In the worm gearbox of a robot's arm joint, a ring must close the worm's bore at the motor end. It holds the worm's end bearing, backs its thrust bearing and centres the motor.

Measure along the worm's axis from the back of the thrust bearing, towards the motor.
- Gearbox bore: 40 mm.
- Shims, 28 mm inside and 40 outside, fill 0 to 0.5. They set the worm's end play. The thrust bearing's washer, 35 mm outside, presses on them.
- Drawn-cup needle bearing, 20 × 26 × 12, from 0.5 to 12.5.
- Motor flange: flat face at 15, with a pilot of 31.96 mm that reaches back to 12. The pilot's face has a relief, 27 mm across and 1 mm deep.

The worm pushes towards the motor with up to 7.5 kN. The space is packed with grease. The ring must come out by hand for shimming: with the arm propped and the motor off, a 6 mm hexagon key in the worm's far end winds the worm towards the motor, and it pushes the ring out. Three gearboxes per robot make 300 a year.

Thrust runs from the shims through this ring into the motor's flange, so it works as a short column between two flat faces. I turn it from 6061 in two set-ups and anodise it.

It is 14.5 mm long. Its outside is 39.98 mm, which slides into the 40 mm bore and comes out again when a shim is changed.

A drawn cup is thin and takes its shape from its seat, so the bore is 26 mm less 0.025 and the cup is pressed in. The cup's last 0.5 mm stands in the relief of the motor's pilot.

At the motor end a 32 mm recess, 3.3 mm deep, centres the pilot. The pilot is 3 mm long, so a recess of 3 mm would leave it no clearance to the floor: if it touched there first, it would push the ring in and take up the worm's end play. With 0.3 mm of clearance the flange meets the ring's end face first.

The motor end keeps a bearing face of 410 mm². The smallest loaded face is at the shims, where the thrust bearing's washer presses on 28 to 35 mm: 346 mm², where 7.5 kN makes 22 MPa. Aluminium bears that easily, and steel would bring no gain.

CAD program (CadQuery, mm):

```python
"""Worm carrier. Z runs along the worm's axis towards the motor, from the middle of its thread; the back of the thrust bearing lies at z = 31."""

import cadquery as cq

K5 = 0.01
R7 = -0.025


def seated(d, section, over=K5):
    """The half section with its bearing seats of that diameter brought to their fit."""
    return [(r + over / 2 * (r == d / 2), z) for r, z in section]


BIG_THRUST_S = (-18, 31)
SHIM_T = 0.5
CARRIER_S = BIG_THRUST_S[1] + SHIM_T
WORM_CARRIER = seated(26, [(13, CARRIER_S), (19.5, CARRIER_S), (19.99, CARRIER_S + 0.5), (19.99, 46), (16.4, 46), (16, 45.6), (16, 42.7), (13.4, 42.7), (13, 42.3)], R7)  # the recess is 0.3 deeper than the motor's pilot is long

carrier = cq.Workplane("XZ").polyline(WORM_CARRIER).close().revolve(360, (0, 0, 0), (0, 1, 0))

result = carrier
```
